The front of an outdoor isolator has to show its ratings for as long as it is in service.

- Place: a flat recess in a moulded polycarbonate lid, 34 x 16 mm and 0.4 mm deep, with 0.6 mm corner radii.
- Must not stand above the lid's face, where a hand or cloth would catch its edge.
- Put on by hand, without tools, and not meant to come off.
- Sun, rain, water jets and wiping; −25 to +40 °C.
- 50,000 a year, with print that can change between batches.

Print that changes by batch rules out moulding the text into the lid. A printed self-adhesive film costs little to change, and polyester stands up to water and wiping. Sun is harder on it: ordinary polyester yellows and turns brittle outdoors, and its print fades. The film must therefore be a UV-stabilised outdoor grade, printed in lightfast inks under a clear UV-blocking overlaminate, with film, adhesive and overlaminate together 0.3 mm thick.

At 0.3 mm thick it lies 0.1 mm below the lid's face, so its edge is sheltered. The outline is 33.4 x 15.4 mm, which leaves 0.3 mm all round for a hand to place it without riding up the recess wall.

A steel-rule die cuts the outline. The corners are rounded to 0.5 mm: a sharp corner is where a label starts to lift, and it would also come close to the recess's own rounded corners.

CAD program (build123d, mm):

```python
"""Rating plate."""

from build123d import *

DRAFT = 0.6
PANEL_H = 16
PLATE_W = 34
PLATE_T = 0.3


def drafted(sketch, z0, z1, mode=Mode.ADD, taper=DRAFT):
    """Extrudes a sketch from height z0 to z1, up or down, narrowing by the draft."""
    solids = [Solid.extrude(face, (0, 0, abs(z1 - z0))) for face in sketch.faces()]
    if taper:
        solids = [solid.draft(solid.faces().sort_by(Axis.Z)[1:-1], Plane.XY, taper) for solid in solids]
    add([Pos(0, 0, z0) * (solid if z1 > z0 else solid.mirror(Plane.XY)) for solid in solids], mode=mode)


def pad(length, width, radius, z0, z1, mode=Mode.ADD, at=((0, 0),), taper=DRAFT):
    """Drafted pads or pockets with round corners."""
    with BuildSketch() as outline:
        with Locations(*at):
            RectangleRounded(length, width, radius)
    drafted(outline.sketch, z0, z1, mode, taper)


with BuildPart() as plate:
    pad(PLATE_W - 0.6, PANEL_H - 0.6, 0.5, 0, PLATE_T, taper=0)

result = plate.part
```
